- Lifting handle for the roof of a plug-in electrical box, about 52 kg, carried by two fitters or hung on a hoist hook.
- Design load: 800 N straight up at mid-span.
- Roof: two bolt holes 260 mm apart. M6 bolts come from inside the box and stand 13 mm above the handle's seat.
- Each foot presses on a flat sealing ring of 11 mm outside diameter and must cover it, since the roof is IP54.
- Two gloved hands side by side need about 200 mm of width and 40 mm of height under the grip.
- Free height above the roof: 110 mm.
- Hands, slings and hooks rub on it throughout its life; indoor air.
- 1,000 a year, one per box.

A single bent rod gives grip, legs and feet without a weld. It is 12 mm stainless steel 304, polished: hooks and gloves would wear through a coating, and here there is none to lose.

Taken as a beam held stiffly by its legs, the grip sees 800 × 260 / 8 = 26,000 N mm. On a section modulus of 170 mm³ that is 153 MPa. The legs give a little, so I expect somewhat more, still under the 205 MPa yield. A 10 mm rod, with 98 mm³, would reach 265 MPa and bend.

The diameter also suits the feet: 12 mm covers the 11 mm sealing ring. Each end is drilled and tapped M6, 18 mm deep, so the bolt's 13 mm never bottoms.

The grip's centre line is 48 mm above the feet, which leaves 42 mm beneath it and 248 mm between the legs. The bends have a centre-line radius of 18 mm, one and a half rod diameters.

The model, in build123d:

```python
"""Carrying handle."""

from build123d import *

BOW_SPAN = 260
BOW_RISE = 48
BOW_D = 12
BOW_R = 18
BOW_TAP = 18
FRONT = (0, -1, 0)
UP = (0, 0, 1)
RIGHT = (1, 0, 0)


def on(point, way=FRONT, turn=0):
    """A place at point whose z axis runs along way."""
    return Plane(point, x_dir=UP if way[0] else RIGHT, z_dir=way).location * Rot(Z=turn)


def holes(points, d, way=UP, reach=12):
    """Holes in the part being built, to both sides of each point."""
    with Locations([on(p, way) for p in points]):
        Cylinder(d / 2, 2 * reach, mode=Mode.SUBTRACT)


x = BOW_SPAN / 2
with BuildPart() as bow:
    with BuildLine(Plane.XZ):
        FilletPolyline((-x, 0), (-x, BOW_RISE), (x, BOW_RISE), (x, 0), radius=BOW_R)
    with BuildSketch(), Locations((-x, 0)):
        Circle(BOW_D / 2)
    sweep()
    holes([(-x, 0), (x, 0)], 6, reach=BOW_TAP)

result = bow.part
```
